The rotor of a 1.8° stepper motor has two toothed cores, each 11.5 mm long, with an axial magnet between them. This part is the sheet they are built from: 22 a core, plus one end sheet of the same thickness.

- Shaft seat: 7 mm diameter with a flat 2.8 mm from the axis. The core must sit tight, and the flat sets its angle.
- Stator: bore 26.12 mm, teeth at 7.2° pitch. The air gap is to be 0.06 mm.
- The second core is turned over, on the same flat. Its teeth must then stand half a pitch, 3.6°, from the first core's.
- The sheets must hold together as a core before it goes on the shaft.
- Torque: 0.4 N m over both cores. Speed: up to 3,000 rpm.
- Quantity: 1,320,000 a year.

Fifty teeth at 3,000 rpm pass a pole 2,500 times a second, so the core has to be laminated. Sheets of 0.5 mm M400-50A make 23 x 0.5 = 11.5 mm, and over a million a year belong in a progressive die.

The outside is ground to 26 mm once the core is on its shaft, which leaves the 0.06 mm gap. A sheet punched at 26 mm would have nothing to grind: each 0.01 mm taken off a side would widen the gap by as much. So the die punches the outside at 26.1 mm, 0.05 mm more a side, with the bottoms of the spaces at a radius of 12.1 mm. The end sheets are ground along with these, and their designer is asked for the same 26.1 mm. The sizes that follow are those after grinding. The spaces between the teeth are 1 mm wide and 0.9 mm deep with round bottoms. At a pitch of 1.63 mm that leaves teeth 0.63 mm wide.

The tooth pattern is turned 1.8°, a quarter pitch, from the flat. Turned over, it lies 1.8° to the other side, so the two cores differ by 3.6° and one die serves both.

The hole is 6.985 mm, a press of 0.015 mm on the seat, and its flat carries the torque. Four half-sheared pegs, 2 mm across and 0.25 mm high at 8 mm radius, lock each sheet into the next.

The part in FreeCAD (millimetres):

```python
"""Rotor lamination."""

import FreeCAD as App
import Part
from FreeCAD import Vector
from math import asin, cos, degrees, radians, sin, sqrt

SHEET_T = 0.5
GAP_W = 1
LOCK_D = 2
LOCK_H = 0.25
ROTOR_D = 26  # after grinding
ROTOR_STOCK = 0.05  # a side, ground off once the core is on its shaft
ROTOR_TEETH = 50
ROTOR_GAP_DEPTH = 0.9
ROTOR_LOCK_AT = 8
TOOTH_PITCH = 360 / ROTOR_TEETH
TOOTH_TURN = TOOTH_PITCH / 4  # from the flat in the hole, so that the core which is turned over stands half a pitch off the other
CORE_HOLE = 6.985
CORE_FLAT = 2.8


def polar(radius, angle):
    return Vector(radius * cos(radians(angle)), radius * sin(radians(angle)), 0)


ROTOR_LOCKS = [polar(ROTOR_LOCK_AT, 90 * k) for k in range(4)]


def rotor_outline():
    radius = ROTOR_D / 2 + ROTOR_STOCK
    gap_bottom = ROTOR_D / 2 - ROTOR_GAP_DEPTH
    gap_round = gap_bottom + GAP_W / 2
    gap_angle = degrees(asin(GAP_W / 2 / radius))

    # one gap with a round bottom, and the tooth after it
    a = polar(radius, -gap_angle)
    b = Vector(gap_round, -GAP_W / 2, 0)
    c = Vector(gap_round, GAP_W / 2, 0)
    d = polar(radius, gap_angle)
    e = polar(radius, TOOTH_PITCH - gap_angle)
    pitch = [
        Part.LineSegment(a, b).toShape(),
        Part.Arc(b, Vector(gap_bottom, 0, 0), c).toShape(),
        Part.LineSegment(c, d).toShape(),
        Part.Arc(d, polar(radius, TOOTH_PITCH / 2), e).toShape(),
    ]
    return Part.Wire([
        edge.rotated(Vector(0, 0, 0), Vector(0, 0, 1), TOOTH_TURN + k * TOOTH_PITCH)
        for k in range(ROTOR_TEETH)
        for edge in pitch
    ])


def core_hole():
    half_flat = sqrt((CORE_HOLE / 2) ** 2 - CORE_FLAT ** 2)
    left = Vector(-half_flat, CORE_FLAT, 0)
    right = Vector(half_flat, CORE_FLAT, 0)
    return Part.Wire([
        Part.Arc(left, Vector(0, -CORE_HOLE / 2, 0), right).toShape(),
        Part.LineSegment(right, left).toShape(),
    ])


sheet = Part.Face(rotor_outline()).extrude(Vector(0, 0, SHEET_T))
sheet = sheet.cut(Part.Face(core_hole()).extrude(Vector(0, 0, SHEET_T)))

for lock in ROTOR_LOCKS:
    sheet = sheet.cut(Part.makeCylinder(LOCK_D / 2, LOCK_H, lock))
    sheet = sheet.fuse(Part.makeCylinder(LOCK_D / 2, LOCK_H, lock + Vector(0, 0, SHEET_T)))

result = sheet.removeSplitter()
Part.show(result)
```
